A robot's forearm roll turns from -125 to +200 degrees and needs a hard stop 3 degrees beyond each end. The part lies clamped between a 50 mm hub and the plastic link on it, and turns with them. Fixings are on a 42 mm circle: six M4 at 30 degrees and every 60 on, and three 5 mm dowels at 60, 180 and 240. Wires pass a 27 mm hole with a gap 10 mm wide that runs out to 21.5 mm radius at 0 degrees. The fixed housing has an aluminium boss, 5 mm wide, from 31.5 to 39 mm radius, which rises 1.2 mm above the hub's top. At joint zero it stands at 90 degrees, and it moves backward as the joint turns forward. The drive can push with 12 N m. Yearly number: 150.

In this part's frame the boss travels from 218 degrees at one stop, the long way round, to 247 at the other. Only the 29 degrees between are free, so one lug fills them, less half the boss's width at each side. Its flanks lie flat on the boss.

It is laser cut from 1.52 mm aluminium, which keeps the link 0.3 mm above the boss. The lug reaches 38.5 mm radius from a 53 mm disc, with 3 mm fillets at its root. At 12 N m it takes 12 / 0.035 = 343 N. That gives 40 MPa on the 7.0 x 1.2 mm contact and about 75 MPa of bending where the fillets end.

The dowel holes are reamed to 5.02 mm. Their uneven spacing lets the plate go on only one way up, which matters because the lug is off centre.

The part in build123d (millimetres):

```python
"""Wrist stop plate."""

import math
from build123d import *

TRAVEL = {"J1": (-125, 145), "J2": (-35, 98), "J3": (-35, 190), "J4": (0, 135), "J5": (-125, 200), "J6": (-90, 90), "J7": (-90, 90)}  # J4 counted from the straight arm
TIGHT = 0.02  # on the diameter; here the play of a reamed hole that slides over its dowel
M4_CLEAR = 4.5
FAR = 120  # a cut that runs right out of a piece
BAND_WAY = (10, 21.5)  # width and outer end of the gap in a link's foot
STOP_PLATE_D = 53
STOP_PLATE_T = 1.52
STOP_LUG_R = 38.5
STOP_ROOT = 3
STOP_W = 5
OVERTRAVEL = 3
HUB_PCD = 42
ROLL_CLOCK = {"J1": -30, "J3": 90, "J5": 90}  # from the point opposite the housing's boss to this plate's gap, with the joint at 0
FOOT_BORE = 27
FOOT_DOWELS = (60, 180, 240)
PIVOT_BEARING = (5, 13, 4)  # 695
DOWEL_SLIP = PIVOT_BEARING[0] + TIGHT
CUT, KEEP = Mode.SUBTRACT, Mode.INTERSECT


def polar(r, angle):
    return r * math.cos(math.radians(angle)), r * math.sin(math.radians(angle))


def circle_of(pcd, count, first=0):
    return [polar(pcd / 2, first + 360 * k / count) for k in range(count)]


def start_plane(axis, a, b):
    return {"x": Plane.YZ.offset(min(a, b)), "y": Plane.XZ.offset(-max(a, b)), "z": Plane.XY.offset(min(a, b))}[axis]


def pull(sketch, axis, a, b, mode):
    extrude(sketch, amount=abs(b - a), dir=start_plane(axis, a, b).z_dir, mode=mode)


def boss(axis, d, a, b, at=((0, 0),), mode=Mode.ADD):
    """Cylinders along the axis from a to b."""
    with BuildSketch(start_plane(axis, a, b)) as s:
        with Locations(*at):
            Circle(d / 2)
    pull(s.sketch, axis, a, b, mode)


def bore(axis, d, a, b, at=((0, 0),)):
    boss(axis, d, a, b, at, CUT)


HUB_HOLES = circle_of(HUB_PCD, 6, 30)
HUB_DOWELS = [polar(HUB_PCD / 2, angle) for angle in FOOT_DOWELS]


def roll_sweep(joint):
    """From the point opposite the housing's boss to this plate's gap, at the joint's two stops."""
    low, high = TRAVEL[joint]
    return ROLL_CLOCK[joint] + low - OVERTRAVEL, ROLL_CLOCK[joint] + high + OVERTRAVEL


def band_way():
    """The hole in a link's foot: a plug passes its middle, and the band lies in its gap."""
    width, end = BAND_WAY
    with BuildSketch() as s:
        with Locations((end / 2, 0)):
            RectangleRounded(end, width, 1.5)
        Circle(FOOT_BORE / 2)
    return s.sketch


def stop_plate_outline(joint):
    """The lug fills the arc that the housing's boss doesn't sweep; each flank lies flat on the boss at one end of the travel."""
    first, last = roll_sweep(joint)
    start, end = 180 - first, 540 - last
    with BuildSketch() as s:
        Polygon((0, 0), *[polar(FAR, angle) for angle in (start, (start + end) / 2, end)], align=None)
        Circle(STOP_LUG_R, mode=KEEP)
        for angle in (start, end):
            Rectangle(2 * FAR, STOP_W, rotation=angle, mode=CUT)
        Circle(STOP_PLATE_D / 2)
        fillet([v for v in s.vertices() if any(abs(abs(v.X * y - v.Y * x) - STOP_W / 2) < 1e-4 for x, y in (polar(1, start), polar(1, end))) and math.hypot(v.X, v.Y) < STOP_LUG_R - 1], STOP_ROOT)
        add(band_way(), mode=CUT)
    return s.sketch


joint = "J5"

with BuildPart() as p:
    extrude(stop_plate_outline(joint), amount=STOP_PLATE_T, dir=(0, 0, 1))
    bore("z", M4_CLEAR, 0, STOP_PLATE_T, HUB_HOLES)
    bore("z", DOWEL_SLIP, 0, STOP_PLATE_T, HUB_DOWELS)

result = p.part
```
